This is the toy car's right front wing and door in one. It rides on the robot's forearm. Zero is the front wheel's axis; x runs outward from the forearm's mounting face.

The forearm takes two screws, 41.5 and 57 mm behind the axis and 12.2 mm above it. Round them its open box reaches out to x 16.9, from 23 to 64 mm behind and 4 to 30 mm above; its fist, 31 to 42 mm ahead, reaches x 1.6. The car's side is at x 18.9. The 60 mm tyre spans x −0.6 to 21.4. In the closed car the rear body begins 105 mm behind the axis. The bonnet's edge needs the space inside x 12.6, above 28 mm, from 39 mm ahead to 14 mm behind. Further ahead, over the wing's nose, it needs only the space above 41 mm. The bonnet's rear corner lies over the wing's side, 58.4 mm above the axis, from 11 to 24 mm behind.

Trim, as (behind, above):
- flare, 3 mm pegs: (−29.4, 25.8), (2, 34.7), (84, 1.2)
- handle, 3 mm pegs: (91, 44.7), (99, 44.7)
- mirror, 4.4 × 4 mm tenon: (50, 48.2)

It only sees knocks. 50,000 a year.

A large, light, visible panel at this volume is an ABS moulding in body colour, 1.8 mm thick.

The door is a flat plate level with the car's side. Ahead of it, the wing wraps round the front corner and over the top, which makes a stiff box out of thin walls. Its inner part is cut away to leave a 6.3 mm lip where the bonnet's edge comes down. The tyre stands out past the panel, so the arch is cut right through, with about 1 mm to the tyre at its closest.

Two 5.6 mm bosses, 17 mm long, reach in to the forearm and take the screws from inside, so none show. Rubbing strip, hinge, vents and door seam all face outward, along the mould's draw, so no slides are needed. Trim holes are 3.1 mm for the 3 mm pegs, and the mirror gets a 4.5 × 4.1 mm slot.

The part in CadQuery (millimetres):

```python
"""Right wing, drawn as the left one and mirrored.

Zero is the standing robot's, not the front wheel's axis: that lies at y 6, z 231.8, and the forearm's mounting face at x -103.
Outward is -x, y points to the rear and z up.
"""

from math import cos, radians, sin, tan
import cadquery as cq

WALL = 1.8
DRAFT = 1
PIN_DRAFT = 0.6
PILOT = 2.1
BOSS = 5.6
PEG_HOLE = 3.1
LIFT = (13, 80)  # the legs swing about this axis
WAIST = (4.5, 241.4)  # the chest's pivot on the torso
LIFT_SWING = 100
LINK_L, LINK_SWING = 54, 72  # shoulder links


def turned(spot, centre, angle):
    u, v, a = spot[0] - centre[0], spot[1] - centre[1], radians(angle)
    return centre[0] + u * cos(a) - v * sin(a), centre[1] + u * sin(a) + v * cos(a)


DROP = tuple(car - robot for car, robot in zip(turned(WAIST, LIFT, LIFT_SWING), WAIST))  # the chest's way down to the car
SPREAD = LINK_L * sin(radians(LINK_SWING))
SILL = 33
BODY_X = 70.5
HANDLE_PEG = 4
WING_X = BODY_X + SPREAD
DOOR_OUTLINE = [(10, 225), (36, 225), (36, SILL - DROP[1]), (104, SILL - DROP[1]), (105, 241), (108, 242), (110.5, 262, 60), (110.5, 285.5), (51, 285), (41, 289.6), (16, 288.8), (14.3, 282), (10, 281.4)]
WING_TOP = [(-50, 215), (-50, 272), (-11, 284.2, 60), (30, 290.6), (30, 215)]
WING_NOSE, WING_RETURN = -38, 105.4
FRONT_ARCH = [(37.6, 215), (36.5, 240), (30, 261, 8), (19, 264, 10), (-10, 264, 10), (-21, 258, 8), (-26.5, 236), (-26.5, 215)]
FRONT_FLARE_PEGS = [(-23.4, 257.6), (8, 266.5), (90, 233)]
FRONT_HANDLE = (101, 276.5)
MIRROR_PEG = (56, 280)
STALK_T = 4.4
WING_VENT = [(28, 285.5), (36.5, 285.5), (36, 278), (30, 272.5)]
BONNET_CATCH, WING_RIB = ((22, 273.4), (31.4, 268.2)), (18.6, 20.2, 273, 288)
WING_SCREWS, WING_SEAT = [(47.5, 244), (63, 244)], 103


def rect(u0, u1, v0, v1, r=0):
    return [(u0, v0, r), (u1, v0, r), (u1, v1, r), (u0, v1, r)]


def stroke(start, end, width):
    """The outline of a straight rib or groove."""
    side = cq.Vector(start[1] - end[1], end[0] - start[0]).normalized() * (width / 2)
    return [(u + way * side.x, v + way * side.y) for (u, v), way in ((start, -1), (end, -1), (end, 1), (start, 1))]


def sketch(outline, inset=0):
    """The outline, drawn in by inset, with its corners rounded."""
    spots = [cq.Vector(*corner[:2]) for corner in outline]
    face = cq.Face.makeFromWires(cq.Wire.makePolygon(spots, close=True))
    for spot, corner in zip(spots, outline):
        if len(corner) == 3 and corner[2] > 0:
            nearest = min(face.Vertices(), key=lambda vertex: (vertex.Center() - spot).Length)
            face = face.fillet2D(corner[2], [nearest])
    wire = face.outerWire()
    if inset:
        wire = wire.offset2D(-inset)[0]
    return cq.Sketch().face(wire)


def prism(outline, start, end, inset=0, angle=DRAFT):
    """The outline extruded along x from start to end, narrowing by the draft angle on its way."""
    return cq.Workplane("YZ", origin=(start, 0, 0)).placeSketch(sketch(outline, inset)).extrude(end - start, taper=angle)


def slab(outline, start, end):
    """A straight prism: a profile that trims a drafted one, or a detail too low to need draft."""
    return prism(outline, start, end, angle=0)


def cone(spot, d, start, end, angle=PIN_DRAFT):
    length = end - start
    return cq.Solid.makeCone(d / 2, d / 2 - length * tan(radians(angle)), length, cq.Vector(start, *spot), cq.Vector(1, 0, 0))


def front(w):
    plan = [(95, WING_NOSE - 1), (WING_X, WING_NOSE + 1, 9), (WING_X, 40), (95, 40)]
    trim = cq.Workplane("XY", origin=(0, 0, 210)).placeSketch(sketch(plan, w)).extrude(90)
    return prism(WING_TOP, WING_RETURN - w, WING_X + 1, w, 14).intersect(trim)


def make_wing_left():
    inner = WING_X - WALL
    wing = front(0).cut(front(WALL)).intersect(prism(rect(-45, 14.6, 228.7, 300), 100, 130))

    # the bonnet's edge lies here
    wing = wing.cut(slab(rect(-33, 20, 260, 300), 100, WING_X - 6.3))
    wing = wing.cut(prism(rect(-45, 0, 271.8, 300), 100, WING_X - 6.3))

    wing = wing.union(slab(DOOR_OUTLINE, inner, WING_X))
    wing = wing.cut(slab(FRONT_ARCH, 100, 130))
    wing = wing.union(prism([(48, 240), (103, 242), (106, 254), (48, 252)], WING_X - 0.2, WING_X + 0.8, angle=45))  # rubbing strip
    wing = wing.union(prism(rect(42.5, 46, 236, 283, 1), WING_X - 0.2, WING_X + 1, angle=35))  # door hinge

    # its knuckles, and the door's seam
    for z in range(262, 283, 4):
        wing = wing.cut(slab(rect(42, 46.5, z, z + 0.6), WING_X + 0.4, WING_X + 2))
    wing = wing.cut(slab(rect(40.6, 41.4, 241, 288), WING_X - 0.4, WING_X))

    vent = slab(WING_VENT, WING_X - 0.7, WING_X)
    for z in range(274, 285, 2):
        wing = wing.cut(vent.intersect(slab(rect(20, 40, z, z + 1.3), 100, 130)))

    wing = wing.union(prism(stroke(*BONNET_CATCH, 1.8), WING_X - 0.2, WING_X + 1.2, angle=15))
    for spot in BONNET_CATCH:
        wing = wing.union(cq.Workplane(obj=cone(spot, 3.4, WING_X - 0.2, WING_X + 1.6, 15)))
    wing = wing.union(prism(rect(*WING_RIB), inner + 0.2, inner - 1.5, angle=5))

    # Bosses from their free face back to the wall, cored down to it.
    for spot in WING_SCREWS:
        wing = wing.union(cq.Workplane(obj=cone(spot, BOSS, WING_SEAT, inner + 0.5, -PIN_DRAFT)))
        wing = wing.cut(cq.Workplane(obj=cone(spot, PILOT, WING_SEAT, inner)))

    pegs = FRONT_FLARE_PEGS + [(FRONT_HANDLE[0] + way * HANDLE_PEG, FRONT_HANDLE[1]) for way in (1, -1)]
    wing = wing.cut(cq.Workplane("YZ", origin=(inner - 1, 0, 0)).pushPoints(pegs).circle(PEG_HOLE / 2).extrude(WALL + 2))
    y, z = MIRROR_PEG
    half = STALK_T / 2 + 0.05
    return wing.cut(slab(rect(y - half, y + half, z - 2.05, z + 2.05), inner - 1, WING_X + 1))


result = make_wing_left().mirror("YZ")
```
